- Holds the bristles of a side brush under a robot vacuum cleaner; 150 rpm.
- Heights from the floor:
  - drive: an acetal hexagon, pointing down from 13 to 6.2, 5 mm across flats at 13 and tapering by 0.6° a side
  - recess round the hub: 32 mm across, roof at 14
  - lowest fixed parts nearby: 3.3; the hub should be no lower
- Bristles: six bought nylon tufts, 37 mm long, for 2.4 mm holes, rammed in with a wire anchor that needs about 3.5 mm of material. Tips must sweep a 44 mm radius and press on the floor.
- The user pulls the hub off downward to clear hair, and pushes it back, many times. It must not drop off by itself.
- A jam can put 95 mN m on it for 2 s.
- 200,000 a year.

Polypropylene is tough enough for anchors to bite without cracking, and it gives a little on the hexagon.

The socket tapers with the hexagon and is 0.2 mm wider across flats, loose enough to start easily. A small rib on each flat stands 0.1 mm into the hexagon's path and makes the grip. The flats carry the torque, and a 45° mouth guides the hub on.

The tufts sit in an outer ring, 22 mm across and 3.6 mm thick, joined to the socket by a 1.1 mm floor; a solid hub would sink and cool slowly. Their holes start 5.6 mm above the floor and point 16° down. Of each 37 mm tuft 33.4 mm stand out. Straight, they would end 33.4 × sin 16° − 5.6 = 3.6 mm below the floor, so they bend and press on it.

Six sloping holes would need six slides in the mould, so the hub is moulded without them and drilled in a jig. Its underside stands at 3.4 with a 0.8 mm rounded edge.

The model, in CadQuery:

```python
"""Brush hub."""

import math
import cadquery as cq

THIN = 1.4  # inner mouldings
DRAFT = 1
RIB_DRAFT = 0.6  # post, socket and crush ribs
PLAY = 0.2  # socket over hexagon, across flats
TUFTS = 6
TUFT_D = 2.4
TUFT_Z = 5.6
TUFT_DROOP = 16
BRUSH_HUB_R, BRUSH_HUB_RING, BRUSH_HUB_Z, BRUSH_HUB_TOP = 11, 3.6, 3.4, 9  # underside no lower than the fixed parts nearby
HEXAGON, HEXAGON_L, HEXAGON_TOP, HUB_GRIP = 5, 7, 13, 0.1


def lean(height, draft=RIB_DRAFT):
    return height * math.tan(math.radians(draft))


def brush_hub_blank():
    floor = BRUSH_HUB_Z + THIN
    rim_r = BRUSH_HUB_R + 0.05
    dish_r = BRUSH_HUB_R - BRUSH_HUB_RING
    post_r = 8.4 / 2
    hub = (
        cq.Workplane("XZ")
        .polyline([
            (0, BRUSH_HUB_Z),
            (rim_r - lean(BRUSH_HUB_TOP - BRUSH_HUB_Z, DRAFT), BRUSH_HUB_Z),
            (rim_r, BRUSH_HUB_TOP),
            (dish_r, BRUSH_HUB_TOP),
            (dish_r - lean(BRUSH_HUB_TOP - floor, DRAFT), floor),
            (post_r + lean(HEXAGON_TOP - floor), floor),
            (post_r, HEXAGON_TOP),
            (0, HEXAGON_TOP),
        ])
        .close()
        .revolve(360, (0, 0), (0, 1))
        .faces("<Z")
        .edges()
        .fillet(0.8)
    )
    socket = (
        cq.Workplane(cq.Plane((0, 0, HEXAGON_TOP), (1, 0, 0), (0, 0, -1)))
        .polygon(6, (HEXAGON + PLAY) / math.cos(math.radians(30)))
        .extrude(HEXAGON_L, taper=RIB_DRAFT)
    )
    ribs = (
        cq.Workplane("XY", origin=(0, 0, HEXAGON_TOP - HEXAGON_L))
        .polarArray(HEXAGON / 2 - HUB_GRIP + 0.5, 30, 360, 6)
        .circle(0.5 + lean(HEXAGON_L))
        .extrude(HEXAGON_L, taper=RIB_DRAFT)
    )  # crush ribs, one on each flat
    lead_r = (HEXAGON + 1.4) / 2
    lead_in = cq.Solid.makeCone(lead_r - 1, lead_r, 1, cq.Vector(0, 0, HEXAGON_TOP - 1))
    recess = cq.Solid.makeCone(7.5, 7.2, 0.3, cq.Vector(0, 0, BRUSH_HUB_Z))
    return hub.cut(socket).union(ribs).cut(cq.Workplane(obj=lead_in)).cut(cq.Workplane(obj=recess))


droop = math.radians(TUFT_DROOP)
tuft_seat = cq.Plane((BRUSH_HUB_R, 0, TUFT_Z), (0, 1, 0), (math.cos(droop), 0, -math.sin(droop)))
tuft_hole = (
    cq.Workplane(tuft_seat)
    .workplane(offset=-BRUSH_HUB_RING - 0.7)
    .circle(TUFT_D / 2)
    .extrude(BRUSH_HUB_RING + 1.4)
)

hub = brush_hub_blank()
for k in range(TUFTS):
    hub = hub.cut(tuft_hole.rotate((0, 0, 0), (0, 0, 1), 360 * k / TUFTS))

result = hub
```
